At the front of an outdoor sweeping machine (300 a year), one carrier holds bumper, scanner, spray nozzles, loudspeaker, pump and nose covers, and may join only a 40 mm square cross tube. From the middle of that tube's top face, in mm: the skirt's inner face is 82 forward, with a plate on four M4 screws (±85 across; 62 and 130 down); 163 down are three M8 bumper mounts (±155, 25 forward; 0, 60 back), a scanner on four M5 (±72; 16 and 60 forward), two M10 nozzles (±160, 65 back) and a 66 mm loudspeaker over a 56 mm opening (100 right, 42 back), on two M4, 42 to either side of its middle; on top are a pump on two M4 (±62, 34 forward) and two M6 nose screws (±105, 56 forward), driven from below. The bumper hangs 206 down and may be pushed back with 400 N.

Everything sits on three levels: on top, in front and below. One sheet bent twice gives all three, as a C that is open to the rear, where hands and tools get in. It is 4 mm S235, laser-cut, bent, tapped, welded to the tube and powder-coated.

The top flange laps the tube by 30 mm for its weld. The front wall stands against the skirt, and the lower shelf runs 166 mm back, past the rearmost mount.

The 400 N push on the bumper gives 400 × 206 = 82 N m in the top flange. Beside the holes for the nose screws 347 × 4 mm (925 mm³) remain, so the stress is 89 MPa, against 235. The width also leaves about 15 mm of steel outside the nozzle holes.

At 4 mm the sheet holds nearly six turns of an M4 thread and five of an M5, so pump, plate, scanner and loudspeaker need no nuts. Two 16 mm holes in the shelf, under the nose screws, let the key through from below.

CAD program (OpenSCAD, mm):

```openscad
// Nose plate. x: to the machine's left, y: rearward, z: up; the origin is on the floor under the rear axle, 1100 behind and 420 below the middle of the tube's top face.

$fn = 96;

WALL = 3;  // formed ABS, after thinning
TAPE = 0.1;
NOSE = -1185;
WAIST = 437;
NOSE_R = 7400;
NOSE_START = 5.3;
PLATE_SCREWS = [for (x = [-85, 85], z = [290, 358]) [x, z]];
TUBE = 40;
RAIL_Z = 400;
CROSS_Y = -1100;
RAIL_TOP = RAIL_Z + TUBE / 2;
CHIN_BRACKETS = [-105, 105];
BRACKET_REACH = 26;
CHIN_SEAT_T = 12;
NOSE_FLOOR = 257;
BUMPER_MOUNTS = [[-155, -1125], [155, -1125], [0, -1040]];
NOZZLES = [[-160, -1035], [160, -1035]];  // the nozzles spray behind the front scanner's field
PUMP_AT = [0, -1122];
SPEAKER_AT = [-100, -1058];
FRONT_SCANNER = [0, -1138, 182];
CLEAR_6 = 6.6;  // clearance holes; a tapped hole is drawn at its thread's size
CLEAR_8 = 9;

NOSE_CENTRE = [NOSE + NOSE_R * cos(NOSE_START), WAIST - NOSE_R * sin(NOSE_START)];

function nose_y(z, depth = 0) =
    NOSE_CENTRE[0] - sqrt(pow(NOSE_R - depth, 2) - pow(z - NOSE_CENTRE[1], 2));

RIVET_HEAD = 1.5;
CHIN_Z = RAIL_TOP + 4 + CHIN_SEAT_T + RIVET_HEAD;
CHIN_SCREWS = [for (x = CHIN_BRACKETS) [x, nose_y(CHIN_Z, WALL + TAPE) + BRACKET_REACH]];
STIRRUP_SCREWS = [for (x = [-72, 72], y = [-22, 22]) [x, y]];

SHEET = 4;
BEND = 4;  // radius inside the bends
WIDTH = 360;
FRONT = NOSE + WALL;
TOP = RAIL_TOP + SHEET;
TOP_END = CROSS_Y + 10;
FLOOR_END = BUMPER_MOUNTS[2][1] + 24;
eps = 1;

// Holes along z, from top down to so deep below it.
module holes(diameter, points, top, depth = 8) {
    for (p = points)
        translate([p[0], p[1], top - depth])
            cylinder(d = diameter, h = depth);
}

// A block with its two front corners rounded about the bends' centres.
module round_front(radius, end) {
    bend_y = FRONT + SHEET + BEND;
    hull()
        for (z = [NOSE_FLOOR + SHEET + BEND, TOP - SHEET - BEND]) {
            translate([bend_y, z])
                circle(radius);
            translate([bend_y, z - radius])
                square([end - bend_y, 2 * radius]);
        }
}

// The section of the bent sheet, as (y, z).
module section() {
    difference() {
        round_front(BEND + SHEET, FLOOR_END);
        round_front(BEND, FLOOR_END + eps);
        // the top flange is shorter than the floor
        translate([TOP_END, RAIL_TOP - eps])
            square([FLOOR_END - TOP_END + eps, SHEET + 2 * eps]);
    }
}

low = NOSE_FLOOR + 6;
high = RAIL_TOP + 6;

difference() {
    rotate([90, 0, 90])
        linear_extrude(WIDTH, center = true)
            section();

    rotate([90, 0, 0])
        holes(4, PLATE_SCREWS, -FRONT + 2);
    holes(CLEAR_8, BUMPER_MOUNTS, low);
    holes(10.4, NOZZLES, low);
    holes(5, [for (p = STIRRUP_SCREWS) [p[0], FRONT_SCANNER[1] + p[1]]], low);
    holes(56, [SPEAKER_AT], low);
    holes(4, [for (x = [-42, 42]) SPEAKER_AT + [x, 0]], low);
    holes(CLEAR_6, CHIN_SCREWS, high);
    holes(16, CHIN_SCREWS, low);  // for the key that frees the nose from below
    holes(4, [for (x = [-62, 62]) PUMP_AT + [x, -12]], high);
}
```
